An open-topped ABS duct leads a robot vacuum cleaner's exhaust air from the fan to vents in the side wall. Design what closes its top, for good and airtight.

Datum: robot's centre on the floor, x right, y ahead, mm. The duct's rim is flat at z 56 and about 1.3 thick. Its outside runs through (−72.2, 3.8), (−72.2, 26.2), (−91.7, 26.2), (−99.6, 18.3) and (−99.6, −46.2), then left to a round of radius 159.3 about the centre. It returns along y −71.8 to (−95.1, −71.8), (−83.2, −59.9) and (−83.2, 3.8). The end at the round is open to the vents.

Neighbours stand close on all sides, so nothing may project past this outline. A cable passes over it at z 60. The air is at 2 kPa or less. 50,000 a year.

The load is small: 2 kPa on about 3,000 mm² lifts the cover with 6 N. Tightness matters more, so it is welded to the duct all along the rim. That calls for the duct's own material, ABS. The weld is ultrasonic and needs a ridge to melt: flat on flat, it can't be relied on to weld airtight. So the underside has a pointed ridge, 0.3 mm high and 0.6 mm wide at its foot. Its middle is 0.7 mm in from the edge, over the middle of the rim. It follows the whole rim and leaves out the open end.

It is a flat moulded plate, 1.6 mm thick, whose edge is flush with the rim. Its top lies at z 57.6, clear of the cable.

A lip 1.5 mm deep and 1.2 mm thick runs round below, about 0.1 mm inside the duct's wall. It centres the cover for welding, so only the duct needs a fixture that matches this crooked outline. The lip leaves out the open end and stops at a radius of 155.5 mm, so the air meets no step on its way to the vents.

The sprue sits on the outer face, which nobody sees.

CAD program (build123d, mm):

```python
"""Exhaust cover."""

import math
from build123d import *

WALL = 2
DRAFT = 0.5
BODY_R = 162
GLASS_R = 155.5
DUCT_WALL = 1.6
EXHAUST_Z, EXHAUST_X, EXHAUST_Y = (29, 56), (-99.8, -83, -72), (-72, -46, 3.6, 26.4)


def disc(d, *places):
    with BuildSketch() as sketch:
        with Locations(*(places or [(0, 0)])):
            Circle(d / 2)
    return sketch.sketch


def outline(*points):
    """A closed outline of straight lines; a pair of points in place of one is an arc through the first to the second."""
    here, edges = points[0], []
    for point in (*points[1:], points[0]):
        if isinstance(point[0], tuple):
            edges.append(Edge.make_three_point_arc(here, *point))
            here = point[1]
        elif math.dist(here, point) > 1e-6:
            edges.append(Edge.make_line(here, point))
            here = point
    with BuildSketch() as sketch:
        add(Face(Wire(edges)))
    return sketch.sketch


def prism(sketch, z0, z1, draft=DRAFT, plane=Plane.XY):
    """The sketch at z0 drawn to z1, narrowing by the draft (widening, if that is negative)."""
    solids = []
    for face in sketch.faces():
        solid = Solid.extrude(face.moved(Pos(0, 0, z0)), (0, 0, z1 - z0))
        if draft:
            flanks = [f for f in solid.faces() if abs(f.normal_at().Z) < 0.5]
            solid = solid.draft(flanks, Plane((0, 0, z0), z_dir=(0, 0, z1 - z0)), draft)
        solids.append(solid.moved(plane.location))
    return solids[0] if len(solids) == 1 else Compound(solids)


def pad(sketch, z0, z1, draft=DRAFT, plane=Plane.XY):
    add(prism(sketch, z0, z1, draft, plane).solids())


FAR = 200


def exhaust_plan(grow=0, open_end=0):
    """From the fan, back between wheel and bin, and out to the vent."""
    (x0, x1, x2), (y0, y1, y2, y3), g = EXHAUST_X, EXHAUST_Y, grow
    path = outline((x2 + g, y2 - g), (x2 + g, y3 + g), (x0 + 8 - g * 0.4, y3 + g), (x0 - g, y3 - 8 + g * 0.4), (x0 - g, y1 + g), (-FAR, y1 + g), (-FAR, y0 - g),
                   (x1 - 12 + g * 0.4, y0 - g), (x1 + g, y0 + 12 - g * 0.4), (x1 + g, y2 - g))
    return path & disc(2 * (BODY_R - WALL - 0.5 + open_end))


z = EXHAUST_Z[1]
with BuildPart() as ridge:  # drawn unmelted: the weld sinks it into the duct's rim; its tip is 0.06 wide
    pad(exhaust_plan(-0.6, FAR) - exhaust_plan(-1.2, FAR), z, z - 0.3, 42)
    add(prism(disc(2 * (BODY_R - WALL - 1)), z + 1, z - 1, 0), mode=Mode.INTERSECT)  # ends it just short of the round
with BuildPart() as cover:
    pad(exhaust_plan(-0.2, -0.3), z, z + DUCT_WALL, 0)
    pad((exhaust_plan(-DUCT_WALL - 0.1) - exhaust_plan(-DUCT_WALL - 1.3, 5)) & disc(2 * GLASS_R), z, z - 1.5, 0)  # locates it for welding
    add(ridge.part)

result = cover.part
```
